The swinging half of a robot's placing arm joins a hinge to the face that carries its gripper. With the origin on the hinge, y along it and z up when lowered, the face's board lies at z = -13.8 mm, centred at x = -42.6 mm, with four M2 screws 36.9 mm from its centre, along x and y. On the side away from the hinge the board carries two cable sockets, whose inner sides lie 31.95 mm from its centre along the diagonals. The servo's horn plate occupies y = -39.5 to -37.5 mm and has four screw holes at 7 mm radius, along x and z; behind it the horn's 9 mm hub reaches to y = -44.7 mm, the servo's 13 mm collar ends at y = -45 mm and its case at -47.5 mm. At the other end a fixed lug ends at y = 37.7 mm, and a 15 × 21 × 4 mm ball bearing runs on its pin. Gripper and cell hang from the frame, 0.17 kg with the frame itself, through 90° of swing. Yearly need: five.

A flat ring, 6.3 mm thick, takes the face's screws, and a cheek rises from it at each end of the hinge. Supporting both ends keeps the arm's weight off the servo's shaft as a cantilever.

The driven cheek is 4.6 mm thick behind the horn, enough for the 4.5 mm of thread that a 6.5 mm screw leaves below a 2 mm horn. It stops 0.9 mm short of the servo's collar. Around the collar there is more room, so it grows by 1.4 mm.

The other cheek is 5 mm thick: a 4 mm bearing seat and a 1 mm lip, 0.7 mm from the fixed lug. The lip's 19 mm hole lets a screwdriver through to the horn's screws at the far end. The bearing and the fixed lug would bar its way, so the horn is screwed on before they are in place.

The frame is PLA, printed flat on the side that takes the face. The seat is then bored to 20.92 mm, a 0.08 mm press fit.

CAD program (build123d, mm):

```python
"""Arm frame."""

import math
from build123d import *

PITCH = 101.6
HALF = PITCH / 2
FACE = 3.2
SCREW_R = 36.9
M2_INSERT = 3
INSERT_DEPTH = 3.5
PILOT = 1.8
COLLAR_D = 13
HORN_Z = 43.5
HORN_INNER_R = 7
HUB_HOLE = 9.4
FOOT_IN = 32.5
IDLER = (15, 21, 4)  # ball bearing 6702
IDLER_LIP = 1
IDLER_GAP = 0.7
PRESS, LEAD_IN = 0.08, 0.4  # the idler's outer ring is pressed in, and shut in between its lip and the pin's cap
GRIP = 2 * FACE
ARM_HINGE = (-59, 23.4)  # the hinge's x and z, from the middle of the underside of the robot's foot that carries it
ARM_FLOOR = GRIP + FACE - ARM_HINGE[1]  # z of the moving face's board
ARM_OUT = -PITCH - ARM_HINGE[0]  # x of the moving face's middle
ARM_SERVO_Y = -83
RING_EDGE = 44.8
RING_TIP = 41
RING_WINDOW = 37.5
FRAME_T = 6.3
ARM_LUG_Y = 37.7
ARM_BAR_TOP = -4
ARM_CHEEK = 4.6
ARM_DOUBLER = 1.4
ARM_GUSSET = 17.5
CORNERS = (0, 90, 180, 270)


def turned(points, angle):
    c, s = math.cos(math.radians(angle)), math.sin(math.radians(angle))
    return [(u * c - v * s, u * s + v * c) for u, v in points]


def all_round(points):
    """The points of one corner, at all four."""
    return [p for angle in CORNERS for p in turned(points, angle)]


def octagon(diagonal, flat):
    """A square on its corner, with the corners cut off."""
    return all_round([(flat, flat - diagonal), (flat, diagonal - flat)])


def rounded(points, radius, between=(-1000, 1000)):
    """A polygon whose corners between two heights are rounded."""
    with BuildSketch() as sketch:
        Polygon(*points, align=None)
        fillet([v for v in sketch.vertices() if between[0] < v.Y < between[1]], radius)
    return sketch.sketch


SCREWS = all_round([(SCREW_R, 0)])


def bearing_seat(bearing, play=-PRESS):
    """A blind seat with its mouth at z = 0, and a lead-in."""
    r, width = (bearing[1] + play) / 2, bearing[2]
    with BuildPart() as seat:
        with BuildSketch(Plane.XZ):
            Polygon((0, 0), (0, -width), (r, -width), (r, -LEAD_IN), (r + LEAD_IN, 0), align=None)
        revolve(axis=Axis.Z)
    return seat.part


def arm_ring():
    """The frame that lies on a face's board, inside its sockets."""
    opening = rounded(octagon(RING_WINDOW, FOOT_IN - 1), 3)
    with BuildSketch() as ring:
        Polygon(*octagon(RING_EDGE, RING_TIP), align=None)
        add(opening, mode=Mode.SUBTRACT)
    return ring.sketch


ring, seat = arm_ring(), bearing_seat(IDLER)
floor = Plane.XY.offset(ARM_FLOOR).shift_origin((ARM_OUT, 0, ARM_FLOOR))
horn_y = ARM_SERVO_Y + HORN_Z
idler_t = IDLER[2] + IDLER_LIP
idler_y = ARM_LUG_Y + IDLER_GAP + idler_t
with BuildSketch() as cheek:
    Circle(-ARM_FLOOR)
    Polygon((ARM_OUT - 3, ARM_FLOOR), (0, ARM_FLOOR), (0, -ARM_FLOOR - 1), (-ARM_GUSSET, 1), (-ARM_GUSSET, ARM_BAR_TOP),
            (ARM_OUT + 8, ARM_BAR_TOP), (ARM_OUT - 3, ARM_FLOOR + FRAME_T), align=None)
with BuildPart() as frame:
    with BuildSketch(floor):
        add(ring)
        for side in (-1, 1):  # webs out to the cheeks
            Polygon((0, side * RING_TIP), (26, side * 17), (26, side * RING_TIP), align=None)
    extrude(amount=FRAME_T)
    extrude(Plane.XZ.offset(-horn_y) * cheek.sketch, amount=ARM_CHEEK, dir=(0, -1, 0))
    with BuildSketch(Plane.XZ.offset(-horn_y)):  # the driven cheek is thicker outside the servo's collar
        add(cheek.sketch)
        Circle(COLLAR_D / 2 + 2, mode=Mode.SUBTRACT)
    extrude(amount=ARM_CHEEK + ARM_DOUBLER, dir=(0, -1, 0))
    extrude(Plane.XZ.offset(-idler_y) * cheek.sketch, amount=idler_t, dir=(0, -1, 0))
    with BuildSketch(Plane.XZ):
        Circle(HUB_HOLE / 2)
        with PolarLocations(HORN_INNER_R, 4):  # a driver reaches these through the idler's seat
            Circle(PILOT / 2)
    extrude(amount=HALF, mode=Mode.SUBTRACT)
    with BuildSketch(Plane.XZ):
        Circle(IDLER[1] / 2 - 1)
    extrude(amount=-HALF, mode=Mode.SUBTRACT)
    add(Pos(0, idler_y) * Rot(-90, 0, 0) * seat, mode=Mode.SUBTRACT)
    with BuildSketch(floor):
        with Locations(*SCREWS):
            Circle(M2_INSERT / 2)
    extrude(amount=INSERT_DEPTH, mode=Mode.SUBTRACT)

result = frame.part
```
